A refrigerator's freezer is cooled to -18 °C by refrigerant boiling in a tube round the outside of its plastic liner, and this part is the front half of that tube, 300,000 a year. Taking x from the cabinet's middle, y back from its front and z from the floor, the liner is 499 mm wide and 329 mm high at y = 1.7, centred on z = 1,443, and narrows by 1 degree on every side towards the back, with corners of about 37 mm radius. The tube starts upwards from a 12 mm coupling against the left wall at x = -252, y = 210, z = 1,433, serves the liner forward to about y = 90, and ends pointing down in a coupling at x = 252, y = 487, z = 1,150, behind the compartment below; it passes between the compartments at z = 1,210 to 1,275, and round the freezer at least 35 mm of foam must remain outside it.

The tube must lie close to a tapering box, carry cold well and bend without cracking. Aluminium 3003-H14, 7.94 mm across with a 0.75 mm wall, does that, bent by CNC in one length of about 4.7 m.

It rings the liner at y = 210, 150 and 90, a pitch of 60 mm. Each ring is a little wider than the one behind, so that it follows the 1 degree taper and touches the walls. The step from ring to ring is made on the run under the floor, so the side and roof runs stay square.

Bends have a 34 mm radius. That is tighter than the tube would need to hug the liner's corners, so the straights reach the walls before the bends touch.

The first upright stands 2.3 mm further out, because the coupling's radius is 2 mm larger than the tube's. The last run drops to z = 1,241, goes back between the compartments and turns down.

The part in OpenSCAD (millimetres):

```openscad
/* Front freezer evaporator. */

$fn = 96;

DRAFT = 1;
HEM_T = 1.7;
RAIL_Z = 1241;
FREEZER_W = 496;
FREEZER_H = 326;
FREEZER_Z = 1443;
FREEZER_WALL = 1.5;
SLOPE = tan(DRAFT);
COLD_TUBE = [7.94, 0.75, 34];  // diameter, wall, bend radius
SOCKET = 10;
RISER_Y = 487;
LINK_END = 1150;
TURNS_Y = [for (y = [390:-60:90]) y];
LAST_Y = TURNS_Y[len(TURNS_Y) - 1];
SPLICE_TURN = 3;
SPLICE_OFF = 2.3;

// From the freezer's middle to the tube that lies on its liner.
function wound(size, y) =
    size / 2 - (y - HEM_T) * SLOPE + FREEZER_WALL + COLD_TUBE[0] / 2;

// Corners of the tube round the freezer's liner.
function freezer_turns() = [
    for (turn = [0:len(TURNS_Y) - 1])
        let (
            y = TURNS_Y[turn],
            x = wound(FREEZER_W, y),
            z = wound(FREEZER_H, y),
            off = turn == SPLICE_TURN ? SPLICE_OFF : 0
        )
        each [
            [-x - off, y, FREEZER_Z - z],
            [-x - off, y, FREEZER_Z + z],
            [x, y, FREEZER_Z + z],
            [x, y, FREEZER_Z - z]
        ]
];

// Corners of the tube from the splice to the link.
function freezer_path() =
    let (turns = freezer_turns())
    [
        COLD_SPLICE - [0, 0, SOCKET],
        for (i = [4 * SPLICE_TURN + 1:len(turns) - 2]) turns[i],
        [LINK_X, LAST_Y, RAIL_Z],
        [LINK_X, RISER_Y, RAIL_Z],
        [LINK_X, RISER_Y, LINK_END]
    ];

LINK_X = wound(FREEZER_W, LAST_Y);
COLD_SPLICE = [
    -wound(FREEZER_W, TURNS_Y[SPLICE_TURN]) - SPLICE_OFF,
    TURNS_Y[SPLICE_TURN],
    FREEZER_Z
];

function unit(v) = v / norm(v);

// The part of v that is square to the direction t, at length 1.
function square_to(v, t) = unit(v - (v * t) * t);

// Stations [point, direction] round the corner b between a and c.
function bend(a, b, c, radius) =
    let (
        back = unit(a - b),
        ahead = unit(c - b),
        half = acos(back * ahead) / 2,
        centre = b + unit(back + ahead) * radius / sin(half),
        n = unit(centre - b - back * radius / tan(half)),
        sweep = 180 - 2 * half,
        steps = ceil($fn * sweep / 360)
    )
    [
        for (i = [0:steps])
            let (angle = sweep * i / steps)
            [
                centre + radius * (-n * cos(angle) - back * sin(angle)),
                n * sin(angle) - back * cos(angle)
            ]
    ];

// Two triangles.
function quad(a, b, c, d) = [[a, b, c], [a, c, d]];

// Tube along the points.
module tube(points, d, wall, radius) {
    end = len(points) - 1;
    stations = [
        [points[0], unit(points[1] - points[0])],
        for (i = [1:end - 1])
            each bend(points[i - 1], points[i], points[i + 1], radius),
        [points[end], unit(points[end] - points[end - 1])]
    ];
    last = len(stations) - 1;
    sides = $fn;

    // Direction of each ring's first point, carried along without twist
    starts = [
        for (
            i = 0, u = square_to([0, 1, 0], stations[0][1]);
            i <= last;
            u = square_to(u, stations[min(i + 1, last)][1]), i = i + 1
        ) u
    ];

    // An outer and an inner ring at each station
    rings = [
        for (i = [0:last])
            let (u = starts[i], v = cross(stations[i][1], u))
            for (r = [d / 2, d / 2 - wall], j = [0:sides - 1])
                let (angle = 360 * j / sides)
                stations[i][0] + r * (u * cos(angle) + v * sin(angle))
    ];
    function outer(i, j) = 2 * i * sides + j % sides;
    function inner(i, j) = outer(i, j) + sides;

    polyhedron(
        points = rings,
        faces = [
            for (i = [0:last - 1], j = [0:sides - 1])
                each concat(
                    quad(outer(i, j), outer(i + 1, j), outer(i + 1, j + 1), outer(i, j + 1)),
                    quad(inner(i, j), inner(i, j + 1), inner(i + 1, j + 1), inner(i + 1, j))
                ),
            for (j = [0:sides - 1])
                each concat(
                    quad(outer(0, j), outer(0, j + 1), inner(0, j + 1), inner(0, j)),
                    quad(outer(last, j), inner(last, j), inner(last, j + 1), outer(last, j + 1))
                )
        ],
        convexity = 10
    );
}

tube(freezer_path(), COLD_TUBE[0], COLD_TUBE[1], COLD_TUBE[2]);
```
